A quarter turn of a double-bit key in this lock frees the door of a switchboard feeder, and it must hold when someone pulls the door's edge with 250 N. All depths count from the door's face: the door has a recess 24.2 mm wide and 6 mm deep, then a 12.3 mm bore that ends at 8 mm under a 0.5 mm spring washer, and a quarter-ring stop of 9.75 mm inside radius that reaches 12.5 mm. A fixed keeper lies at 22.4 to 25.4 mm, with a 14 mm hole and an upright slot of 27 × 6.5 mm; two 4 mm steel pins, 24 mm long, are to cross the lock, one for the washer and stop, one for the keeper. The switchboard's own face follows at 32.3 mm, and 3,000 locks are made a year.

The lock is one moulding in PA6-GF30 V0, an insulator that is stiff enough to carry both steel pins. Its 23 mm head fills the recess flush with the door, and its 12 mm stem ends at 32 mm, 0.3 mm short of the switchboard.

The cross holes are drilled after moulding. The front one lies at 10.5 mm, so the pin's edge just meets the washer at 8.5 mm. The rear one lies at 27.7 mm, which puts its pin 0.3 mm behind the keeper. Upright, that pin passes the slot; a quarter turn later it lies across it.

A pull on the door tries to shear out the 2.3 mm of plastic behind the rear pin: 250 / (4 × 3.3 × 2.3) = 8 MPa, which is low for this material. The key's socket is 4.8 mm deep. A 5 mm bore from behind and pockets under the head keep the walls from getting thick and sinking.

The model, in FreeCAD:

```python
"""Lock, drawn in its locked position with Z up. Y runs to the rear; the door's face lies at y = STEP, so y is the depth plus 4 mm."""

import math

import FreeCAD as App
import Part
from FreeCAD import Vector

RIM = 2.5
DRAFT = 0.6
PLAY = 0.3
FLANGE_Y = (33, 36.3)
STEP = 4
LOCK_D = 23
LOCK_STEM = 12
LOCK_BORE = 5
LOCK_PIN = 4
LOCK_PINS_Y = (14.5, 31.7)
LOCK_SEAT_Y = 10
SLOPE = math.tan(math.radians(DRAFT))


def cone(start, end, radius):
    """A round along Y that has the radius at start and narrows by the draft to end."""
    height = abs(end - start)
    body = Part.makeCone(radius, radius - height * SLOPE, height)
    turn = -90 if end > start else 90
    body.Placement = App.Placement(Vector(0, start, 0), App.Rotation(Vector(1, 0, 0), turn))
    return body


def key_bits(start, end):  # a double-bit key
    lean = (end - start) * SLOPE
    x, z = 16 / 2, 2.5 / 2
    bits = Part.makeWedge(-x, start, -z, -z + lean, -x + lean,
                          x, end, z, z - lean, x - lean)
    key = cone(start, end, 4).fuse(bits).removeSplitter()
    return key.cut(cone(end, start, 1.5 + lean))


drilled = True

tail = FLANGE_Y[1] - PLAY

# disc with a pocket on each side of a rib
floor = STEP + RIM
x, z = LOCK_D / 2, 7 / 2
foot = z + (LOCK_SEAT_Y - floor) * SLOPE
rib = Part.makeWedge(-x, floor, -foot, -z, -x,
                     x, LOCK_SEAT_Y, foot, z, x)
pockets = cone(LOCK_SEAT_Y, floor, LOCK_D / 2 - 2).cut(rib)
lock = cone(LOCK_SEAT_Y, STEP, LOCK_D / 2).cut(pockets)

# the stem is rooted in the disc, below the floor of the pockets
root = STEP + RIM / 2
stem = cone(root, tail, LOCK_STEM / 2 + (LOCK_SEAT_Y - root) * SLOPE)
lock = lock.fuse(stem).removeSplitter()

lock = lock.cut(key_bits(STEP, LOCK_SEAT_Y - 1.2))
lock = lock.cut(cone(tail, STEP + 7.5, LOCK_BORE / 2))
if drilled:
    for y in LOCK_PINS_Y:
        lock = lock.cut(Part.makeCylinder(LOCK_PIN / 2, 2 * LOCK_STEM, Vector(-LOCK_STEM, y, 0), Vector(1, 0, 0)))

result = lock.removeSplitter()
Part.show(result)
```
